- Closes an open tube end on a locker's leg frame and gives it a thread.
- Tube: mild steel, 25 outside, 21 inside, cut square. Datum: its end face.
- Half of them take a caster with an M10 stem, 15 of thread. The rest take an M10 screw that reaches 16 in.
- Load: about 320 N along the tube when a laden locker stands on two casters, with 6 N m of bending from the caster's 18 mm trail.
- It must not work loose or turn when a caster is changed.
- Visible: no step at the tube's outside. The frame is powder-coated afterwards.
- 8,000 a year.

One plug for both uses keeps it to a single turned part at 8,000 a year. It is mild steel, like the tube, so it can be welded in and can't turn when a caster is unscrewed.

A rim of 25 diameter and 2 thick sits on the tube's end and carries the 320 N straight into the wall. On the tube's side it has a 1 mm chamfer. That is the groove for the weld, which can then be dressed flush without being ground away.

The body is 20.6 in the 21 mm bore, so it drops in without force, and 20 long. With the rim, the M10 thread runs through 22, so the 15 mm stem and the 16 mm screw both find full thread. A chamfer at the inner end helps it start.

The model, in CadQuery:

```python
"""Tube plug. Welded into a tube's end, for a caster's stem or an M10 screw. z = 0 is the tube's end; the chamfer takes the weld, which is dressed flush."""

import cadquery as cq

TUBE_D = 25
TUBE_WALL = 2


def turned(*outline):
    """A body of revolution about z from (diameter, z) corners."""
    return (
        cq.Workplane("XZ")
        .polyline([(d / 2, z) for d, z in outline])
        .close()
        .revolve(360, (0, 0, 0), (0, 1, 0))
    )


PLUG_D, PLUG_L, PLUG_RIM = TUBE_D - 2 * TUBE_WALL - 0.4, 20, 2

result = turned((10, -PLUG_RIM), (TUBE_D, -PLUG_RIM), (TUBE_D, -1), (TUBE_D - 2, 0), (PLUG_D, 0), (PLUG_D, PLUG_L - 1), (PLUG_D - 2, PLUG_L), (10, PLUG_L))
```
